A transparent figure has a hollow tail, 23 mm long and 23 mm high, that sticks out behind its torso, and this part closes the tail on either side. Taking the torso wall's rear edge at the tail's mid-height as datum, the wall has a notch there, 2.1 mm long, 11.2 mm high and 4 mm deep from its inner face, with 1.5 mm corner radii. The tail's floor, end and top are sheets 2 mm thick and 25 mm wide, while the two sides stand 22 mm apart inside. A cable leaves through the tail, so the joints see an occasional tug. Ten are needed a year, for indoor display, and a single shape should serve left and right.

The sheets are 3 mm wider than the space between the sides, so each side must take in 1.5 mm of their edges. Rebates of that depth run along the floor, end and top edges. They are 2.1 mm wide, which gives a 2 mm sheet 0.1 mm of play. In 4 mm acrylic they leave 2.5 mm behind the joint.

At the front, a tab 2 mm long and 11 mm high fills the torso wall's notch, so the joint is located in height and has more cemented area than a plain butt. The part is symmetrical about its mid-height, and turning it over makes the other hand. Laser cutting gives the outline, milling the rebates, and polishing clears the edges that stay in view.

The model, in CadQuery:

```python
"""Tail side. x runs forward from the tail's rear end, so the torso wall's rear edge is at x = 23; y = 0 is the tail's mid-height, and z = 0 the inner face."""

import cadquery as cq

WALL = 2
BLOCK = 4
REBATE, SEAT_PLAY = 1.5, 0.1  # every strip stands in a rebate of both sides
LEDGE = WALL + SEAT_PLAY
CORNER_R = 1.5
STUB = 23  # length and height of the tail
TAB_L, TAB_H = 2, 11  # tab in the torso wall's notch
LEAD_IN = 0.3
TAIL_ISLAND = [(STUB + TAB_L, LEDGE - STUB / 2), (LEDGE, LEDGE - STUB / 2), (LEDGE, STUB / 2 - LEDGE), (STUB + TAB_L, STUB / 2 - LEDGE)]
FROM_END = (False, True, False)

# tab
tab = (
    cq.Workplane("XY", origin=(STUB, 0, 0))
    .box(2 * TAB_L, TAB_H, BLOCK, centered=(True, True, False))
    .edges("|Z")
    .fillet(CORNER_R)
)

# rebates for the tail's floor, end and top
island = cq.Workplane("XY").polyline(TAIL_ISLAND).close().extrude(REBATE)
rebates = cq.Workplane("XY").box(STUB, STUB, REBATE, centered=FROM_END).cut(island)

side = (
    cq.Workplane("XY")
    .box(STUB, STUB, BLOCK, centered=FROM_END)
    .cut(rebates)
    .faces("<Z")
    .edges("not >X")
    .chamfer(LEAD_IN)
    .union(tab)
)

result = side
```
